Design the bare circuit board that lights one window of a signal tower from inside. It stands upright on the axis of a frosted tube with a bore of 43.2 to 44 mm, and carries LEDs on both faces; the whole window should light, including behind the board's edges.

Foot at zero: the board stands on a seat there, and a web closes the space at 38.7. The window shows from 6 to 32.7; below and above it the wall is opaque. At each end, slots 1.8 mm wide and 3 deep, behind 3 mm funnels, grip it 16 mm either side of the axis, and pads 43 mm apart and 3 high centre its edges.

Four wires or header pins on a 2.54 mm grid are soldered in at 4.04 above the foot. A four-way socket on the same grid has its tails at 30.2; the tails are 0.64 mm square. Air inside may pass 50 °C. We need 50,000 a year for green, and as many of the same outline for red.

FR-4, 1.6 mm thick, slides into the 1.8 mm slots with 0.1 mm on each face and takes LEDs on both sides. It is routed and drilled, then populated by machine.

The outline is 42.6 x 38.2. That leaves 0.2 mm to each pad and 0.5 mm under the web, so the board never holds the tube joints apart. Corners chamfered by 1 mm help it enter.

A full-width board would almost touch the tube and draw a dark stripe down the window. Between ears 4 mm high the board therefore narrows to 34 mm, leaving 4.6 to 5 mm for light to spread behind each edge. The ears are taller than the 3 mm pads, so they still centre the board, and the slots grip inside the narrow part.

Two rows of four 1.0 mm holes take the connections; a 0.64 mm square tail measures 0.91 across its corners.

The model, in CadQuery:

```python
"""Green board. The foot is at y = 0. The waist keeps the board's shadow off the window."""

import cadquery as cq

wall = 2
pitch = 40.7
board_t, board_w, board_waist, ear_h = 1.6, 42.6, 34, 4
stack_play = 0.5
board_l = pitch - wall - stack_play
grid = 2.54
tail_back = 1.5
socket_l = 8.5
hole_d = 1
row = [(1.5 - n) * grid for n in range(4)]
header_y, socket_y = grid + tail_back, pitch - stack_play - socket_l - tail_back

waist = (
    cq.Workplane("XY")
    .pushPoints([(-board_w / 2, board_l / 2), (board_w / 2, board_l / 2)])
    .rect(board_w - board_waist, board_l - 2 * ear_h)
    .extrude(board_t)
    .edges("|Z")
    .fillet(1)
)

board = (
    cq.Workplane("XY")
    .box(board_w, board_l, board_t, centered=(True, False, False))
    .edges("|Z")
    .chamfer(1)
    .cut(waist)
    .pushPoints([(x, y) for x in row for y in (header_y, socket_y)])
    .circle(hole_d / 2)
    .cutThruAll()
)

result = board
```
